On top of a glue head's lifting unit sits a stepper that turns a ball screw through a coupling. I need the plate that carries this motor, 60 a year.

Everything counts from the screw's axis. The unit's back plate is 84 mm wide and 10 mm thick, with its front face 17 mm behind the axis. Its top end has two M4 threads, 36 mm each side and 22 mm behind the axis, and your plate sits on it. The motor has a 57 mm square flange, a 38.1 mm pilot and four 4.5 mm holes on a 47.14 mm square. It weighs 1.2 kg and holds 1.2 N m. Its shaft reaches 21 mm below the flange and needs at least 10 mm in the coupling, which is 20 mm across and ends 0.5 mm under your plate. Bearings below take the screw's thrust. The motor must come off without the plate.

Shaft length limits the thickness. Of 21 mm, the coupling needs 10 and the gap takes 0.5, so about 10 mm remains. A 10 mm plate leaves 10.5 mm of shaft in the coupling, and gives the motor's M4 screws a full thread, so they come from above without nuts.

The load is small: with no thrust to carry, the plate takes 12 N of weight and 1.2 N m of twist, which the screws 72 mm apart feel as about 17 N each. The weight hangs 17 mm in front of the back plate and the screws hold it 5 mm behind that edge, which adds a pull of about 20 N in each. Both are little for an M4 screw.

Concentricity matters more, so a 38.2 mm bore guides the motor's pilot with 0.1 mm of play. The plate itself can still shift 0.25 mm each way, as its own M4 screws pass through 4.5 mm holes. Leave these two just snug until the motor is screwed down and its shaft clamped in the coupling, which centres the plate, and tighten them last. The plate is 84 × 58 mm, as wide as the back plate and just larger than the motor. Its own two screws sink into seats that begin 3.75 mm outside the motor's flange, so either can be undone alone. It is milled from 6061-T6 in two set-ups.

The model, in CadQuery:

```python
"""Z motor plate. NEMA 23."""

import cadquery as cq

BEAM_Y = 1760
CARRIAGE_Y = BEAM_Y - 28
RIB_OUT = 29
Z_BASE_Y = CARRIAGE_Y - RIB_OUT - 10
Z_BASE_T = 10
Z_WIDE = 84
SCREW_Y = Z_BASE_Y - 17
Z_TOP_T = 10
NEMA23 = (57, 47.14, 38.1, 8)
CLEAR = {3: 3.4, 4: 4.5, 5: 5.5, 6: 6.6, 8: 9}
SEAT = {3: (6, 3.5), 4: (7.5, 4.5), 5: (9.5, 5.5), 6: (11, 6.5)}
LEAD_IN = 0.4

Z_END_SCREW_X = (-36, 36)
TO_BASE = Z_BASE_Y - SCREW_Y

# Plate with rounded corners
plate = (
    cq.Workplane("XY")
    .box(Z_WIDE, 58, Z_TOP_T, centered=(True, True, False))
    .edges("|Z")
    .fillet(2)
)

# Bore for the motor's pilot, with a lead-in at both ends
plate = (
    plate.faces(">Z")
    .workplane(origin=(0, 0, Z_TOP_T))
    .hole(NEMA23[2] + 0.1)
    .edges("%CIRCLE")
    .edges(cq.selectors.RadiusNthSelector(-1))
    .chamfer(LEAD_IN)
)

# M4 threads for the motor
plate = (
    plate.faces(">Z")
    .workplane(origin=(0, 0, Z_TOP_T))
    .rarray(NEMA23[1], NEMA23[1], 2, 2)
    .hole(4)
)

# Clearance holes with seats for socket cap screws
result = (
    plate.faces(">Z")
    .workplane(origin=(0, 0, Z_TOP_T))
    .pushPoints([(x, TO_BASE + Z_BASE_T / 2) for x in Z_END_SCREW_X])
    .cboreHole(CLEAR[4], *SEAT[4])
)
```
